Both arms of a take-out robot hang from a cross arm, and this piece joins that to the end of a welded bridge of 4 mm steel sheet, 280 mm wide and 142 mm high. From the cross arm's mid-height and the bridge's middle, six M10 screws arrive at y = -110, 0 and 110, z = ±18, and two locating pins with 6 mm shanks stand at y = ±55, z = 0; the bridge spans z = -77 to 65. About 100 kg hangs 130 mm out from the joint, rising to 2.1 kN when both arms brake at full drive force, and the hands reach about 1,400 mm below the joint's middle, so any tilt here shows there. Yearly need: 300.

Tilt governs this piece. An error of 0.1 mm over its 142 mm height would move a lowered hand sideways by about 1 mm, and no welded sheet-metal bridge comes out that true. So it is a plain S235 plate, laser-cut and welded to the bridge, and only then faced, tapped and reamed in one set-up. It finishes 14 mm thick, with 1 mm allowed for facing.

Its outline, 280 x 142 mm, follows the bridge's end, so the sheet can be welded to it all round. The full 14 mm is threaded for the M10 screws.

Taking 2.1 kN at 130 mm and tipping about the joint's lower edge, each upper screw sees roughly 0.8 kN, which is little for M10. The pin holes are reamed to 5.98 mm for a press fit. The face is masked when the bridge is powder-coated, so paint doesn't spoil the fit.

The model, in build123d:

```python
"""Arm mount."""

from collections import namedtuple
from functools import cache
from build123d import *

X = Vector(1, 0, 0)
CUT = Mode.SUBTRACT


def grid(us, vs):
    return [(u, v) for u in us for v in vs]


def pair(half, middle=0):
    return (middle - half, middle + half)


SEAT_STOCK = 0.4
BLOCK_H = 30
Pin = namedtuple("Pin", "head high shank length")
ARM_PIN = Pin(8, 10, 6, 9)
PIN_PRESS = 0.02
LEAD_IN = 0.5
SIDE_TOP = 346
SEAT_T = 10
PAD_T = 12
BEAM_H = 100
BEAM_Z = SIDE_TOP + SEAT_T + PAD_T
TOP_T = 15
TOP_Z = BEAM_Z + BEAM_H + TOP_T
BEAM_RAIL_Z = TOP_Z - SEAT_STOCK
CARRIAGE_L = 280
RISER_T = 15 + SEAT_STOCK
PLATE_T = 20
PLATE_Z = BEAM_RAIL_Z + BLOCK_H + RISER_T
BRIDGE_Z = PLATE_Z + PLATE_T
NECK_TOP = 690
MOUNT_T = 14
ARM_Z = 625
ARM_BOLTS, ARM_DOWELS = grid((-110, 0, 110), pair(18)), grid(pair(55), (0,))


def prism(axis, corners, start, end, mode=Mode.ADD):
    """Extrudes an outline along x, y or z. A corner is (u, v), or (u, v, radius), on the other two axes."""
    start, end = sorted((start, end))
    plane = {"x": Plane.YZ.offset(start), "y": Plane.XZ.offset(-end), "z": Plane.XY.offset(start)}[axis]
    with BuildSketch(plane) as outline:
        Polygon(*[c[:2] for c in corners], align=None)
        for u, v, radius in [c for c in corners if len(c) == 3 and c[2]]:
            fillet(outline.vertices().sort_by_distance((u, v, 0))[0], radius)
    extrude(outline.sketch, end - start, dir=plane.z_dir, mode=mode)


def rectangle(us, vs, radius=0):
    return [(us[0], vs[0], radius), (us[1], vs[0], radius), (us[1], vs[1], radius), (us[0], vs[1], radius)]


def on(axis, level, points):
    """Points (u, v) on the plane at that level of an axis."""
    return [Vector({"x": (level, u, v), "y": (u, level, v), "z": (u, v, level)}[axis]) for u, v in points]


def rounds(points, way, d, length, mode=Mode.ADD):
    with Locations(*[Plane(origin=p, z_dir=way) for p in points]):
        Cylinder(d / 2, length, align=(Align.CENTER, Align.CENTER, Align.MIN), mode=mode)


def drill(points, way, d, depth):
    rounds(points, way, d, depth, CUT)


def lead_in(points, way, d):
    with Locations(*[Plane(origin=p, z_dir=way) for p in points]):
        Cone(d / 2 + LEAD_IN, d / 2, LEAD_IN, align=(Align.CENTER, Align.CENTER, Align.MIN), mode=CUT)


def ream(points, way, d, depth, both=False):
    """Fitting holes, with a lead-in at the mouth or at both ends."""
    drill(points, way, d, depth)
    lead_in(points, way, d)
    if both:
        lead_in([p + way * depth for p in points], -way, d)


def thread(points, way, m, depth):
    """Holes that are tapped over their whole depth."""
    drill(points, way, m, depth)


HALF = CARRIAGE_L / 2


@cache
def make_arm_mount():
    """Its face, x = 0, sets the arms plumb: it is milled after welding."""
    with BuildPart() as part:
        prism("x", rectangle(pair(HALF), (BRIDGE_Z - ARM_Z, NECK_TOP - ARM_Z), 4), -MOUNT_T, 0)
        thread(on("x", 0, ARM_BOLTS), -X, 10, MOUNT_T)
        ream(on("x", 0, ARM_DOWELS), -X, ARM_PIN.shank - PIN_PRESS, MOUNT_T)
    return part.part


result = make_arm_mount()
```
